A prosthetic thumb needs a skeleton, 200 a year, to hold its drive and both its joints inside thin nylon covers. With the drive screw's axis as the upright datum and the base pivot's height as zero, the 3 mm base pivot lies 12.5 mm toward the palm, in a hub 10 mm wide plus 0.3 mm bush flanges; the 3 mm tip pivot lies 2 mm toward the palm and 56 mm up, in a tongue 11 mm wide. A motor housing of 12 mm diameter reaches from the screw's bearing to 20.2 mm up, with a 10 mm motor above it; the screw pushes a nut down with 230 N, whose 2.94 mm trunnions span 14.8 mm and travel from +2.2 to -10.9 mm; the thumb's tip bears 40 N, 15 mm beyond its pivot. The housing has a groove for its clamping screw, 2.2 mm wide and 10.6 mm in diameter, 15.2 mm up. A link from the hub bends the tip; its 2 mm pin is pressed into the hub from the side, through the frame, and lies 8.3 mm toward the palm and 0.7 mm up when the nut stands at -1.1 mm. The covers' M2 screws enter from both sides, 6.4 mm away from the palm and 11.2 mm up. Two horns on the hub stop the closing thumb at the frame's front, 7 mm toward the palm.

The grip has to reach the base without passing through the covers. So two rails run up beside the motor and carry the tip's pin. They stand 12.2 mm apart, which clears the 12 mm housing, and each is 1.4 x 8 mm. At their root, 40 N with a 49 mm lever gives at most 2 N m on 30 mm³, 65 MPa, which is easy for 7075 aluminium.

Below, two cheeks 10.7 mm apart straddle the hub. A 3 mm slot through both guides the nut's trunnions and keeps the nut from turning; hard anodising lets it wear slowly. A 25 µm coat takes 0.025 mm of the slot's 0.06 mm play, but it would close the 12 mm seat and the pins' holes by as much, so these and the threads are masked. The 12 mm seat is slit, and an M2 screw clamps the housing.

All of this shares one axis system, so the frame is milled from a single piece, 15 mm wide. Two tapped side holes take the covers' screws.

The model, in CadQuery:

```python
"""Thumb frame. Two rails run up beside the motor and carry the tip's pin, so that the shells bear no grip"""

import math
import cadquery as cq

PIVOT_D = 3
TIGHT = -0.01
BUSH_FLANGE = 0.3
SIDE_PLAY = 0.05
LEAD_IN = 0.3
BEARING_D = 12
PINCH_R = 6.4
PINCH_Z = -7.8
PINCH_SEAT = 5
PINCH_RIM = 1.8
SLIT_W = 1.6
SLIT_LENGTH = 7
MOTOR_FACE = -9.8
THUMB_CRANK = 12.5
THUMB_JOINT = (2, 56)
THUMB_LINK_ROOT = (4.3, 170)
TRUNNION_D = 3
HUB_D = 10
FRAME_W, FRAME_FRONT, FRAME_FLOOR, FRAME_TAIL, THUMB_BEARING_Z = 15, 7, 6.4, -12.2, 7.4
THUMB_RAIL_R = 4
THUMB_RAIL_GAP = 12.2
FRAME_BORE, PIN_WAY_D, SHELL_SCREW_DEPTH = 5, 2.5, 4.3
SHELL_SCREW = (-6.4, 11.2)


def polar(r, angle, about=(0, 0)):
    return about[0] + r * math.cos(math.radians(angle)), about[1] + r * math.sin(math.radians(angle))


def heading(a, b):
    return math.degrees(math.atan2(b[1] - a[1], b[0] - a[0]))


THUMB_PIVOT = (THUMB_CRANK, 0)
THUMB_LINK_PIN = polar(*THUMB_LINK_ROOT, THUMB_PIVOT)
BUSH_ROOM = 2 * (BUSH_FLANGE + SIDE_PLAY)


def contour(plane, *circles):
    """The outline that a belt takes anticlockwise round circles (u, v, radius): 0 is a corner, a negative radius a hollow."""
    ways = [heading(a, b) - math.degrees(math.asin(max(-1, min(1, (b[2] - a[2]) / math.dist(a[:2], b[:2]))))) - 90
            for a, b in zip(circles, circles[1:] + circles[:1])]
    outline = cq.Workplane(plane).moveTo(*polar(circles[0][2], ways[-1], circles[0]))
    for circle, following, come, go in zip(circles, circles[1:] + circles[:1], ways[-1:] + ways, ways):
        r = circle[2]
        sweep_angle = (go - come) % 360 if r > 0 else -((come - go) % 360)
        if r:
            outline = outline.threePointArc(polar(r, come + sweep_angle / 2, circle), polar(r, go, circle))
        start, end = polar(r, go, circle), polar(following[2], go, following)
        if math.dist(start, end) > 1e-4:
            outline = outline.lineTo(*end)
    return outline.close()


def cross_hole(at, d, length=60):
    return cq.Workplane("YZ", origin=(0, *at)).circle(d / 2).extrude(length / 2, both=True)


def lead_in(d, mouth, out):
    """Chamfers a bore where a pin, bush or pilot enters; out points out of the mouth."""
    return cq.Solid.makeCone(d / 2 + LEAD_IN, d / 2 - 0.1, LEAD_IN + 0.1, cq.Vector(*mouth), cq.Vector(*out) * -1)


def pin_hole(body, at, d, width):
    body = body.cut(cross_hole(at, d))
    for way in (1, -1):
        body = body.cut(lead_in(d, (way * width / 2, *at), (way, 0, 0)))
    return body


def pinch_place(floor_z):
    """Under the head of the M2 screw that draws a drive's seat shut and lies in the housing's groove."""
    return cq.Workplane("YZ", origin=(PINCH_SEAT, -PINCH_R, floor_z - PINCH_Z))


def drive_seat(body, floor_z):
    """Bore 12 H7 for thrust bearing and drive housing, slit at its mouth."""
    mouth = floor_z - MOTOR_FACE
    bore = cq.Workplane("XY", origin=(0, 0, floor_z)).circle(BEARING_D / 2).extrude(mouth - floor_z)
    slit = (
        cq.Workplane("XZ", origin=(0, 1 - BEARING_D / 2, mouth))
        .slot2D(2 * SLIT_LENGTH, SLIT_W, 90)
        .extrude(5)
    )
    return (
        body.cut(bore)
        .cut(slit)
        .cut(pinch_place(floor_z).circle(1).extrude(15, both=True))
        .cut(pinch_place(floor_z).circle(1.1).extrude(-PINCH_SEAT))
        .cut(pinch_place(floor_z).circle(2.1).extrude(5))
    )


FRAME_BACK, FRAME_TOP = -PINCH_R - PINCH_RIM, THUMB_BEARING_Z - MOTOR_FACE

back, palm = THUMB_JOINT[0] - THUMB_RAIL_R, THUMB_JOINT[0] + THUMB_RAIL_R
frame = contour(
    "YZ",
    (FRAME_BACK, FRAME_TOP, 0), (FRAME_BACK + 3, 7, 3), (-1.8, FRAME_TAIL + 1, 1), (2.2, FRAME_TAIL + 1.5, 1.5), (*THUMB_PIVOT, 3.6),
    (FRAME_FRONT + 3.2, FRAME_FLOOR + 0.4, -3.2), (FRAME_FRONT, FRAME_TOP, 0), (palm + 3.2, FRAME_TOP + 4, -3.2), (*THUMB_JOINT, THUMB_RAIL_R),
    (back - 3.2, FRAME_TOP + 3.2, -3.2),
).extrude(FRAME_W / 2, both=True)

# guide for the nut's trunnions
frame = frame.cut(
    cq.Workplane("YZ", origin=(0, 0, -7.7)).slot2D(20 + TRUNNION_D, TRUNNION_D, 90).extrude(FRAME_W, both=True)
)
frame = frame.cut(cq.Workplane("XY", origin=(0, 0, FRAME_FLOOR)).rect(HUB_D + BUSH_ROOM, 60).extrude(-20 - FRAME_FLOOR))
frame = frame.cut(cq.Workplane("XY", origin=(0, 0, FRAME_TOP)).rect(THUMB_RAIL_GAP, 60).extrude(70 - FRAME_TOP))
frame = frame.cut(cq.Workplane("XY", origin=(0, 0, FRAME_FLOOR)).circle(FRAME_BORE / 2).extrude(FRAME_TOP - FRAME_FLOOR))
frame = drive_seat(frame, THUMB_BEARING_Z)
for place in (THUMB_PIVOT, THUMB_JOINT):
    frame = pin_hole(frame, place, PIVOT_D + TIGHT, FRAME_W)
frame = frame.cut(cross_hole(THUMB_LINK_PIN, PIN_WAY_D))  # way in for the link's pin
for way in (1, -1):
    frame = frame.cut(
        cq.Workplane("YZ", origin=(way * FRAME_W / 2, *SHELL_SCREW)).circle(1).extrude(SHELL_SCREW_DEPTH, both=True)
    )

result = frame
```
